The front door of a placing machine guards the space above its tape feeders and swings up by hand through 72°. Its datum is the rest face on two iron posts, with x from the middle and z from the floor. The posts' outer faces are at x ±155.5. In each, at z 1158 and 14 behind the rest face, sits a shoulder screw 6 in diameter with 2.7 under its head. The posts' front outer corners are chamfered by 8. Round the screws the posts are rounded to a radius of 10, and above z 1168 they stand 24 behind the rest face. Neighbouring machines leave x ±160 free, the feeders reach up to z 921, and the cover above begins at z 1177; behind its front wall, which ends 2 behind the rest face, the door's top edge may rise to z 1180 as it swings. A dark window pane 258 wide, from z 1009 to 1143, is bonded to the front. A pull, from z 945 to 976, is bonded below it and also screwed on from behind. The load is the door's own weight; 600 a year.

A hand lifts this door many times a day, so it should be light. In 2 mm 5052 aluminium, cut and folded, it weighs about 0.34 kg without its pane. This alloy also takes the folds without cracking.

The sheet is 316 wide, from z 925 to 1172, with both sides folded back by 28. These flanges stiffen it and reach round the posts, 0.5 clear on each side, so the pivots need no brackets: a 6.3 hole in each flange runs on the 6 mm shoulder. The flange is 2 thick under a 2.7 shoulder, so the screw never pinches it. The folds have an inside radius of 6. The window is 238 by 114, which leaves a 10 mm lap all round for bonding the pane. Two holes of 4.5, at x ±60 and z 952, pass the pull's M4 x 8 screws from behind; without them the pull would hang on its bond alone. The pull's designer is asked for two M4 threads to match, 8 deep from its back.

CAD program (build123d, mm):

```python
"""Narrow door. y = 0 is its front face, 2 in front of the posts' rest face; x and z are as in the brief."""

from build123d import *

UP = (0, 0, 1)
BACK = (0, 1, 0)
RIGHT = (1, 0, 0)
CUT = Mode.SUBTRACT
NARROW = 325
MODULE_GAP = 5
SHEET = 2
DOOR_Z = (925, 1172)
DOOR_DEPTH = 30
DOOR_PIVOT = (16, 1158)
PANE_Z = (1009, 1143)
PANE_INSET = 31
DOOR_FOLD, DOOR_EYE = 6, 6.3
PULL_SCREWS, PULL_SCREW_HOLE = [(-60, 952), (60, 952)], 4.5  # M4, from behind


def skin_half(size):
    return (size - MODULE_GAP) / 2


def both(half, middle=0):
    return middle - half, middle + half


def outline(*corners):
    """A closed sketch through (u, v) or (u, v, corner radius)."""
    with BuildSketch(mode=Mode.PRIVATE) as sketch:
        Polygon(*[c[:2] for c in corners], align=None)
        for u, v, radius in (c for c in corners if len(c) > 2 and c[2]):
            fillet(sketch.vertices().sort_by_distance((u, v, 0))[0], radius)
    return sketch.sketch


def rect(us, vs, radius=0):
    return outline((us[0], vs[0], radius), (us[1], vs[0], radius), (us[1], vs[1], radius), (us[0], vs[1], radius))


def disc(centre, d):
    with BuildSketch(mode=Mode.PRIVATE) as sketch:
        with Locations(centre):
            Circle(d / 2)
    return sketch.sketch


def folded(t, *path):
    """The section of a bent sheet that lies to the left of the path. A bend's inside radius is t, or the corner's third number."""
    points = [Vector(p[:2]) for p in path]
    normals = [Vector(UP).cross(b - a).normalized() for a, b in zip(points, points[1:])]
    near, far = [], []
    for corner, point, before, after in zip(path, points, normals[:1] + normals, normals + normals[-1:]):
        turn, radius = round(before.cross(after).Z, 6), corner[2] if len(corner) > 2 else t
        other = point + (before + after) * (t / (1 + before.dot(after)))
        near.append((point.X, point.Y, turn and radius + t * (turn > 0)))
        far.append((other.X, other.Y, turn and radius + t * (turn < 0)))
    return outline(*near, *far[::-1])


def prism(axis, span, *sketches, mode=Mode.ADD):
    """Extrudes sketches over a span of an axis. Their (u, v) are (y, z) for X, (x, z) for Y and (x, y) for Z."""
    plane, way = {"X": (Plane.YZ, RIGHT), "Y": (Plane.XZ, BACK), "Z": (Plane.XY, UP)}[axis]
    start = Pos(Vector(way) * min(span)) * plane.location
    extrude([start * face for sketch in sketches for face in sketch.faces()], abs(span[1] - span[0]), dir=way, mode=mode)


def door_window(size):
    return rect(both(skin_half(size) - PANE_INSET - 10), (PANE_Z[0] + 10, PANE_Z[1] - 10), 6)


size = NARROW

half = skin_half(size) - 2
with BuildPart() as part:
    prism("Z", DOOR_Z, folded(SHEET, (-half, DOOR_DEPTH), (-half, 0, DOOR_FOLD), (half, 0, DOOR_FOLD), (half, DOOR_DEPTH)))
    prism("Y", (0, SHEET), door_window(size), *[disc(at, PULL_SCREW_HOLE) for at in PULL_SCREWS], mode=CUT)
    prism("X", both(half), disc(DOOR_PIVOT, DOOR_EYE), mode=CUT)

result = part.part
```
